We need 80,000 round-the-stud fasteners a year to clamp the phenolic base of a small contactor to its frame and give the chassis sheet a metal seat, four to a unit. Each bears on the floor of a well 8.4 mm across and 1.4 mm deep, where an M3 x 0.5 stud rises 13.4 mm above the floor through a 4.5 mm hole that runs 1.5 mm down before it narrows, and its outer face must hold the sheet 0.8 mm clear of the well's rim. It is tightened from outside, over the stud, before locking compound fills the well to the rim; in service a 75 g shock can press the sheet against it with 107 N, in vehicle or aircraft equipment sealed to IP54.

The outer face has to stand 1.4 + 0.8 = 2.2 mm above the well's floor, which sets the body's height. That alone is a short thread, so a 4.2 mm sleeve reaches 1.2 mm down into the hole, 0.3 mm short of its end. It raises the thread below the driver slot from 1.6 to 2.8 mm.

The body is 6.8 mm across, leaving a 0.8 mm ring for compound. A slot 1 mm wide takes a forked driver over the stud, so no tool has to enter that ring. Its floor lies 0.2 mm above the rim, clear of the compound.

After a 0.2 mm edge chamfer, the countersink and the slot, about 19.6 mm² of face meets the sheet: the shock adds 107/19.6 = 5.5 MPa.

Brass C360 cuts freely, so the nut is turned and tapped from bar, slotted with a saw, and nickel plated.

The model, in CadQuery:

```python
"""Nut."""

import cadquery as cq

STUD_D = 3
NUT_D, NUT_H, NUT_SLOT_W, NUT_SLOT_H, NUT_SINK_D, NUT_CHAMFER = 6.8, 2.2, 1, 0.6, 3.5, 0.2
SLEEVE_D = 4.2
SLEEVE_H = 1.2

nut = (
    cq.Workplane("XY")
    .circle(NUT_D / 2)
    .extrude(NUT_H)
    .faces(">Z")
    .edges()
    .chamfer(NUT_CHAMFER)
    .faces("<Z")
    .workplane()
    .circle(SLEEVE_D / 2)
    .extrude(SLEEVE_H)
    .faces(">Z")
    .workplane()
    .cskHole(STUD_D, NUT_SINK_D, 90)
)

slot = cq.Workplane("XY", origin=(0, 0, NUT_H)).box(NUT_D + 1, NUT_SLOT_W, 2 * NUT_SLOT_H)

result = nut.cut(slot)
```
